Please design the hollow motor shaft for a robot joint. It turns at 3,600 rpm and carries up to 1.9 N m. Positions run from the wave generator's outer face, z = 0, toward the brake:

- wave generator, z 0 to 9.6: bore 22, 21 across two flats, kept on by a 22 × 1.2 circlip
- rubber seal for a 24 mm shaft, z 11.7 to 15.7
- ball bearing 25 × 37 × 7 from z 16; its inner ring is 28.8 across
- magnet ring, bore 44, z 25 to 45, bonded
- ball bearing 30 × 42 × 7 from z 46.5; inner ring 33.7 across
- brake clutch from z 57.4: bore 28, 26 across two flats. Its springs push 320 N against a 28 × 1.5 circlip at z 65.5
- ball bearing 17 × 23 × 4 inside the end, z 64 to 68

A slow tube, 18 mm outside, runs through the middle. We make 900 a year.

All these pieces must slide on without scraping each other's seats, so the diameters step up from both ends to a collar beside the magnets. From the gear end the seats are 22, 24, 25 and 44 mm. The seal's track is smaller than the bearing seat behind it, so the bearing passes over it untouched.

The shaft is C45, turned from bar. The seal's track is hardened, and the bearing, generator and seal seats are ground. Two flats at each end drive the generator and the clutch without keys.

The 19 mm bore clears the tube by 0.5 mm a side. That leaves only 1 mm of wall under the gear's flats, but 1.9 N m there gives about 3 MPa. Behind the clutch's circlip groove stands a rim of 1 mm. It is short, and the two flats cut through it, which leaves 72 of the 84 mm round the groove's floor. Yet 320 N over 72 × 1 mm is only 4.4 MPa.

CAD program (CadQuery, mm):

```python
"""Large rotor shaft. The wave generator's outer face, the brief's z = 0, lies at z = 46 here. stock: left on the ground seats. The seal's track is smaller than the journal, so that the bearing passes over it untouched."""

import cadquery as cq

SEAT_PLAY = 0.03  # pilots and spigots, H7/g6, off the shaft
BOND_PLAY = 0.05  # bonded seats
LEAD = 0.5  # lead-in chamfers
JOURNAL_PRESS = 0.01  # the rotor's ground seats, k5 and N6; the other bearing seats are h6 and H7, and are drawn at their nominal size
SHIM_THICK = 0.2  # the friction shim under the gear's cup


class Bearing:
    """A ball bearing with two contact seals."""

    def __init__(self, name, bore, inner, outside, width):
        self.name = name
        self.bore = bore
        self.inner = inner  # over its inner ring
        self.outside = outside
        self.width = width


class Circlip:
    """DIN 471; its groove is 0.1 wider than it."""

    def __init__(self, shaft, groove, thick, wide):
        self.shaft = shaft
        self.groove = groove
        self.thick = thick
        self.wide = wide


class DiscSpring:
    """A slim disc, of the kind that preloads ball bearings: near its fitted height its force hardly changes."""

    def __init__(self, bore, outside, thick, free, height, force):
        self.bore = bore
        self.outside = outside
        self.thick = thick
        self.free = free
        self.height = height  # as fitted
        self.force = force


class Module:
    """One size of joint module: each size is (large, small). z runs from the housing's output edge to the cap, x toward the branch; _r are radii, _z heights."""

    def __init__(m, name):
        pick = lambda large, small: large if name == "Large" else small

        # output side
        m.hub_top_z = pick(24, 17.5)

        # strain wave gear, high-torque cup type, with the catalogue's sizes and bolt circles; the wave generator is bored to order
        m.spline_width, m.cup_length = pick((10, 21.8), (6, 18.5))
        m.cup_z = m.hub_top_z + SHIM_THICK
        m.spline_z = round(m.cup_z + m.cup_length, 1)
        m.generator_width = m.spline_width - 0.4

        # frameless motor on a hollow steel shaft; its stack is cut to order
        m.stator_z, m.stack = pick((72, 18), (53, 10))
        m.rotor_bore, m.overhang = pick((44, 1), (24, 1))
        m.front_bearing = pick(Bearing("6805", 25, 28.8, 37, 7), Bearing("6803", 17, 19.9, 26, 5))
        m.rear_bearing = pick(Bearing("6806", 30, 33.7, 42, 7), Bearing("6704", 20, 22.3, 27, 4))
        m.tube_bearing = pick(Bearing("6703", 17, 18.7, 23, 4), Bearing("6700", 10, 11.3, 15, 4))  # in the shaft's end: it centres the joint's encoder and shuts the grease in
        m.front_z, m.rear_z = pick((62, 92.5), (46, 65.5))  # lower faces of the rotor's two bearings
        m.shaft_seal, m.shaft_bore = pick(((24, 32, 4), 19), ((16, 22, 3), 12))
        m.gear_clip, m.gear_flat = pick(Circlip(22, 21, 1.2, 2.8), Circlip(15, 14.3, 1, 2.2)), 0.5

        # pin brake: its spoked wheel slips between two bronze washers, which a pair of disc springs presses, at 230 and 30 N m at the joint (friction 0.2).
        # With 0.3 worn off and friction 0.15 it still holds 155 and 17 N m, against the 109 and 11 of arm and load; at friction 0.3 it spares the gear.
        m.brake_clip, m.brake_flat = pick((Circlip(28, 26.6, 1.5, 3.2), 1), (Circlip(18, 17, 1.2, 2.4), 0.6))
        m.clutch_z, m.friction_thick = pick((103.4, 1.2), (72.2, 0.8))
        m.clutch_spring = pick(DiscSpring(28.4, 36, 0.6, 1.4, 0.8, 320), DiscSpring(18.4, 24, 0.35, 0.8, 0.45, 75))
        m.shim_thick = pick(0.3, 0.2)  # DIN 988, picked from 0.1 to 0.5 when the slip torque is tested, and again in service
        m.wheel_z = m.clutch_z + m.friction_thick
        m.wheel_thick = pick(2.8, 1.8)
        m.clutch_spring_z = m.wheel_z + m.wheel_thick + m.friction_thick + m.clutch_spring.height  # where the two discs' outer rims meet
        m.shim_z = m.clutch_spring_z + m.clutch_spring.height

        # encoders: the motor's ring takes the clutch springs' push to a circlip; the joint's ring lies inside it
        m.encoder_z = m.shim_z + m.shim_thick
        m.encoder_floor = pick(1, 0.8)
        m.shaft_end_z = pick(114, 79.4)


LARGE = Module("Large")


def shaft_ends(m):
    """The two stretches of the rotor shaft that have a pair of flats, under the wave generator and under the clutch: (from, to, half the width across the flats)."""
    return ((m.spline_z - m.gear_clip.thick - 1.5, m.spline_z + m.generator_width, m.gear_clip.shaft / 2 - m.gear_flat),
            (m.clutch_z, m.shaft_end_z, (m.brake_clip.shaft - SEAT_PLAY) / 2 - m.brake_flat))


def shaft_grooves(m):
    """For the two circlips: (diameter, from, to). The rim behind the clutch's is shorter than DIN 471's, as its springs shear it with only 4.4 MPa."""
    clip_z = m.encoder_z + m.encoder_floor
    return (m.gear_clip.groove, m.spline_z - m.gear_clip.thick - 0.1, m.spline_z), (m.brake_clip.groove, clip_z - 0.1, clip_z + m.brake_clip.thick)


def shaft_seats(m):
    """What is ground: (diameter, from, to) for the wave generator, the seal's lip, the front and the rear bearing, and inside for the tube bearing."""
    (_, generator_z, _), front, rear, tube = shaft_ends(m)[0], m.front_bearing, m.rear_bearing, m.tube_bearing
    return ((m.gear_clip.shaft + JOURNAL_PRESS, shaft_ends(m)[0][0], generator_z), (m.shaft_seal[0], generator_z, m.front_z), (front.bore + JOURNAL_PRESS, m.front_z, m.front_z + front.width),
            (rear.bore + JOURNAL_PRESS, m.rear_z, m.clutch_z), (tube.outside - JOURNAL_PRESS, m.shaft_end_z - tube.width, m.shaft_end_z))


m = LARGE
stock = 0

(gear, z0, z1), (track, _, _), (front, _, front_z), (rear, _, _), (tube, tube_z, end_z) = [(d / 2 + way * stock, *ends) for (d, *ends), way in zip(shaft_seats(m), (1, 1, 1, 1, -1))]
bore, seat, clutch = m.shaft_bore / 2, (m.rotor_bore - BOND_PLAY) / 2, (m.brake_clip.shaft - SEAT_PLAY) / 2
front_stop, rear_stop = m.front_bearing.inner / 2 - 0.3, m.rear_bearing.inner / 2 - 0.3
magnet_z, collar_z = m.stator_z - m.overhang, m.stator_z + m.stack + m.overhang
gear_groove, brake_groove = [((r, low), (d / 2, low), (d / 2, high), (r, high)) for r, (d, low, high) in zip((gear, clutch), shaft_grooves(m))]
edge, track_edge = 0.3 + stock, 0.3 * (track - gear) + stock  # chamfers of the ground seats

shaft = (
    cq.Workplane("XZ")
    .polyline([
        (bore, z0), (gear - edge, z0), (gear, z0 + edge), *gear_groove, (gear, z1),
        (track - track_edge, z1), (track, z1 + track_edge), (track, m.front_z),
        (front, m.front_z + LEAD), (front, front_z), (front_stop, front_z), (front_stop, magnet_z),
        (seat - LEAD, magnet_z), (seat, magnet_z + LEAD), (seat, collar_z),
        (seat + 1.5, collar_z), (seat + 1.5, collar_z + 1), (rear_stop, collar_z + 1), (rear_stop, m.rear_z),
        (rear, m.rear_z), (rear, m.clutch_z - edge), (rear - edge, m.clutch_z),
        (clutch, m.clutch_z), *brake_groove, (clutch, end_z - 0.3), (clutch - 0.3, end_z),
        (tube + edge, end_z), (tube, end_z - edge), (tube, tube_z),
        (bore + LEAD, tube_z), (bore, tube_z - LEAD),
    ])
    .close()
    .revolve(360, (0, 0, 0), (0, 1, 0))
)
for low, high, half in shaft_ends(m):
    flats = (
        cq.Workplane("XY", origin=(0, 0, low))
        .pushPoints([(1.5 * half, 0), (-1.5 * half, 0)])
        .rect(half, 2 * half)
        .extrude(high - low)
    )
    shaft = shaft.cut(flats)

result = shaft
```
